So that the pilot can tell which way a drone is heading, each of its six motor pods shows a light at its outer end, behind a clear window that shields it from spray; 2,400 windows a year. The pod's wall is 2.5 mm thick with a notch open at the top, 10.7 mm high, 22.6 mm wide above and 21.5 mm below, and the window is slid in from above before the pod is closed. A lamp board of 23 x 10 x 1 mm, with two small LEDs on its face, is glued to the window's back; there is no load beyond a knock in handling.

The window has to locate itself in the notch, cover the LEDs and carry their board. One injection-moulded piece of clear polycarbonate does all three and takes knocks without cracking.

A 25 x 11 mm flange, 1.2 mm thick, is larger than the notch at the sides and below. It bears on the wall's inner face and gives the glue a land. From it a block of 21 x 9 mm rises 4 mm, which passes the 2.5 mm wall and stands 1.5 mm proud, so the light is also seen from the side. Its front edge is rounded to 1.5 mm.

The back is hollowed 3.7 mm deep for the LEDs, leaving walls of about 1.5 mm all round, an even thickness that moulds clear. The board closes the hollow and rests on the flange. The block and hollow have 2 degrees of draft and the flange 1 degree.

The part in CadQuery (millimetres):

```python
"""Lamp lens. Z points out of the pod through its wall and Y points up; z = 0 lies on the wall's inner face."""

import cadquery as cq

LENS_W = 21
LENS_H = 9
LENS_RISE = 4
LENS_WALL = 1.5
LENS_FLANGE = (25, 11, 1.2)


def drafted_slab(width, height, corner, z0, z1, draft):
    """A rounded block that narrows from z0 toward z1."""
    profile = cq.Sketch().rect(width, height).vertices().fillet(corner)
    return cq.Workplane("XY", origin=(0, 0, z0)).placeSketch(profile).extrude(z1 - z0, taper=draft)


def lens_body():
    flange = drafted_slab(LENS_FLANGE[0], LENS_FLANGE[1], 1.5, -LENS_FLANGE[2], 0, draft=1)
    dome = drafted_slab(LENS_W, LENS_H, 2.5, 0, LENS_RISE, draft=2)
    return flange.union(dome).faces(">Z").edges().fillet(1.5)


cavity = (
    drafted_slab(LENS_W - 2 * LENS_WALL, LENS_H - 2 * LENS_WALL, 1, -LENS_FLANGE[2], LENS_RISE - LENS_WALL, draft=2)
    .faces(">Z")
    .edges()
    .fillet(0.6)
)

result = lens_body().cut(cavity)
```
